- Joins one end of a contactor's coil to a flat terminal leg that plugs in, unseen, when the two halves of the product are pressed together.
- Datum: axis of a 1.7 mm plastic stud on the coil's bobbin. The tag lies round it in a pocket 2.5 mm wide, and the stud is then heat-staked over the tag, 2.4 mm above the pocket's floor.
- Leg: 1.8 mm wide, 1 mm thick, centred 5 mm from the stud. It comes in along the stud's axis, ends in a 0.6 mm point, and passes 0.8 mm beyond the floor's level.
- The pocket ends 2.1 mm from the stud, so the tag is free beyond that.
- The coil's wire end is soldered to it.
- 0.023 A held, about 0.2 A for a moment at closing, 380 V.
- The contact must last for years without attention.

A blind plug-in joint needs spring force from both sides and a wide mouth. I fold a strip 0.3 mm thick and 2.4 mm high into a U round the stud, with its two jaws running out to the leg.

The jaws sit 1.8 mm apart on the leg, but each is bent 4° further inward when free. The leg spreads each by about 0.37 mm over 5.3 mm. With a rigid root that is 1.5 x 130,000 x 0.3 x 0.37 / 5.3² = 770 MPa. Ordinary brass would yield; beryllium copper in spring temper holds. The grip is a few newtons a jaw, to be tested.

At the mouth, two lips 2 mm wide flare out at 35° and catch the leg's point.

The tag is blanked from mill-hardened strip and folded on a multi-slide, then tinned for the solder.

The model, in build123d:

```python
"""Coil tag. A spring clip whose two jaws grip the leg of a coil strip; flared lips lead the leg in.

The origin is on the pocket's floor, at the outside of the U's bend; the stud's axis is at x = 1.2, and the leg comes in from +Z.
Drawn as it sits on the leg; when free, each jaw is bent 4 degrees further inward.
"""

from build123d import *

DRAFT = 0.5
TAG_X = (14.1, 20.8)
TAG_T = 0.3
TAG_W = 2.4
TAG_R = 0.6
FLARE_W = 2
FLARE_L = 1.1
FLARE_ANGLE = 35
LEG_W = 1.8
FRONT = (0, 0, 1)
UP = (0, 1, 0)
ENDS = [Plane.XZ]
CUT = Mode.SUBTRACT


def span(size, middle=0):
    return size if isinstance(size, tuple) else (middle - size / 2, middle + size / 2)


def feature(sketch, plane, depth, draft=0, mirrors=(), mode=Mode.ADD):
    """Extrudes a sketch from a plane, drafts its walls, and mirrors it."""
    solids = extrude(sketch, depth, dir=FRONT, mode=Mode.PRIVATE).solids()
    if draft:
        solids = [solid.draft(solid.faces().sort_by(Axis.Z)[1:-1], Plane.XY, draft) for solid in solids]
    solids = [plane * solid for solid in solids]
    for about in mirrors:
        solids += [solid.mirror(about) for solid in solids]
    add(solids, mode=mode)


def pad(x, y, z, way=None, mirrors=(), r=0, draft=DRAFT, mode=Mode.ADD):
    """A rectangular boss that narrows along `way`, or has no draft without one."""
    low, high = (Vector(corner) for corner in zip(span(x), span(y), span(z)))
    size, along = high - low, Vector(way or FRONT)
    depth = abs(size.dot(along))
    plane = Plane((low + high - along * depth) / 2, z_dir=along)
    with BuildSketch(mode=Mode.PRIVATE) as outline:
        Rectangle(abs(size.dot(plane.x_dir)), abs(size.dot(plane.y_dir)))
        if r:
            fillet(outline.vertices(), r)
    feature(outline.sketch, plane, depth, draft if way else 0, mirrors, mode)


def bent_edge(start, heading, thickness, radius, angle, length):
    """The section of a strip whose middle runs on from `start`, bends to the right and ends in a straight."""
    with BuildSketch(mode=Mode.PRIVATE) as section:
        with BuildLine():
            bend = JernArc(start, heading, radius + thickness / 2, -angle)
            Line(bend @ 1, bend @ 1 + (bend % 1) * length)
        trace(line_width=thickness)
    return section.sketch


length = TAG_X[1] - TAG_X[0]
with BuildPart() as tag:
    with BuildSketch(), Locations((length, 0)):
        RectangleRounded(2 * length, LEG_W + 2 * TAG_T, TAG_R + TAG_T)
        RectangleRounded(2 * (length - TAG_T), LEG_W, TAG_R, mode=CUT)
    extrude(amount=TAG_W)
    split(bisect_by=Plane.YZ.offset(length), keep=Keep.BOTTOM)
    flare = bent_edge(((LEG_W + TAG_T) / 2, TAG_W + TAG_T), UP, TAG_T, TAG_R, FLARE_ANGLE, FLARE_L)
    pad((length - FLARE_W, length), span(TAG_T, (LEG_W + TAG_T) / 2), (TAG_W, TAG_W + TAG_T), None, ENDS)
    feature(flare, Plane.YZ.offset(length - FLARE_W), FLARE_W, 0, ENDS)

result = tag.part
```
